- Brings the light of four status LEDs on a switch's circuit board to its front wall, one above the other.
- Datum: board top; the front wall's outer face, y inward, mm.
- LEDs shine up from y 9, 12, 15 and 18 and are at most 1 high.
- Front wall 0.8 thick, with round openings 3.2 wide at heights 2.7, 5.2, 7.7 and 10.2, which run into one another.
- Board 1.6 thick, with plain holes of 2.0 at y 5 and 22, in line with the LEDs.
- Jacks on both sides leave 10 mm of width.
- It is fixed to the board first; then the board slides forward into the wall. Heat inside to 60 °C.
- 8,000 a year.

Light has to turn from up to forward four times within a few millimetres, so I nest four guides in one moulding of clear PC. Each is 1.5 x 2 mm. It starts 1.2 mm above the board, just over its LED, rises, and turns forward at a 45° face. The rearmost LED feeds the top lamp, so no guide crosses another.

At the wall each guide ends in a round tip of 2.6 mm, flush with the outside. That leaves 0.3 mm round it for the board's position. The lamps are 2.5 mm apart, so neighbouring tips overlap by 0.1 mm and a little light crosses over; I accept that for lamps of a readable size.

Thin ties, 1.2 mm wide, hold the guides together. One meets the lowest mirror and costs that lamp some light. Two feet stand on the board, with 1.8 mm pegs through it that are melted into 3.2 mm heads underneath. The mould parts in the middle plane, which leaves the other mirrors free to be polished.

CAD program (FreeCAD, mm):

```python
"""Status light pipe. Four nested light guides on two feet; z = 0 is the board's top."""

import FreeCAD as App
import Part
from FreeCAD import Vector

T = 0.8
STANDOFF_H = 5
BOARD_T = 1.6
BOARD_TOP = STANDOFF_H + BOARD_T
PIPE_GAP = 1.5
TIE_W = 1.6
LAMP_Z = 9.3
LAMP_PITCH = 2.5
LAMP_D = 2.6
LAMP_Y, LAMP_PEG_Y = [9 + i * 3 for i in range(4)], (5, 22)
PEG_D, PEG_HEAD, PEG_HEAD_H = 1.8, 3.2, 0.9  # heat-staked under the board


def block(x, y, z):
    """A box between two values on each axis."""
    size = [abs(b - a) for a, b in (x, y, z)]
    return Part.makeBox(*size, Vector(min(x), min(y), min(z)))


def about(size, middle=0):
    return middle - size / 2, middle + size / 2


def profile(points, width):
    """A closed outline of (y, z) points, extruded evenly about x = 0."""
    outline = [Vector(-width / 2, y, z) for y, z in points]
    wire = Part.makePolygon(outline + outline[:1])
    return Part.Face(wire).extrude(Vector(width, 0, 0))


def peg(staked):
    """Hangs from z = 0 through the board; its end is melted down into a head."""
    r, h = (PEG_HEAD / 2, PEG_HEAD_H) if staked else (PEG_D / 2, PEG_HEAD_H * (PEG_HEAD / PEG_D) ** 2)
    shank = Part.makeCylinder(PEG_D / 2, BOARD_T, Vector(0, 0, -BOARD_T))
    end = Part.makeCylinder(r, h, Vector(0, 0, -BOARD_T - h))
    return shank.fuse(end)


staked = True

half, thick, face = 0.75, 2, T + 0.2
parts = []
for i, y in enumerate(LAMP_Y):
    z = LAMP_Z + i * LAMP_PITCH - BOARD_TOP
    parts.append(profile(
        [(face, z + half), (face, z - half), (y - half, z - half), (y - half, PIPE_GAP - 0.3),
         (y + half, PIPE_GAP - 0.3), (y + half, z - half), (y - half, z + half)],
        thick,
    ))

# foot
parts.append(block(about(thick), (face + LAMP_PEG_Y[0] - 2.5, face + LAMP_PEG_Y[0] + 0.5), (0, 2.4)))
rear = profile(
    [(-1.5, 0), (1.5, 0), (1.5, 4), (LAMP_Y[-1] - LAMP_PEG_Y[1], 4),
     (LAMP_Y[-1] - LAMP_PEG_Y[1], 2), (-1.5, 2)],
    thick,
)
rear.translate(Vector(0, LAMP_PEG_Y[1], 0))
parts.append(rear)

# ties across all four
parts.append(block(about(1.2), about(TIE_W, LAMP_PEG_Y[0]), (2, LAMP_Z + 3 * LAMP_PITCH - BOARD_TOP)))
parts.append(block(about(1.2), (LAMP_Y[0], LAMP_Y[-1]), (2, 3.2)))

for i in range(4):
    z = LAMP_Z + i * LAMP_PITCH - BOARD_TOP
    parts.append(Part.makeCylinder(LAMP_D / 2, face + 1, Vector(0, 0, z), Vector(0, 1, 0)))

for y in LAMP_PEG_Y:
    pin = peg(staked)
    pin.translate(Vector(0, y, 0))
    parts.append(pin)

result = parts[0].multiFuse(parts[1:]).removeSplitter()
Part.show(result)
```
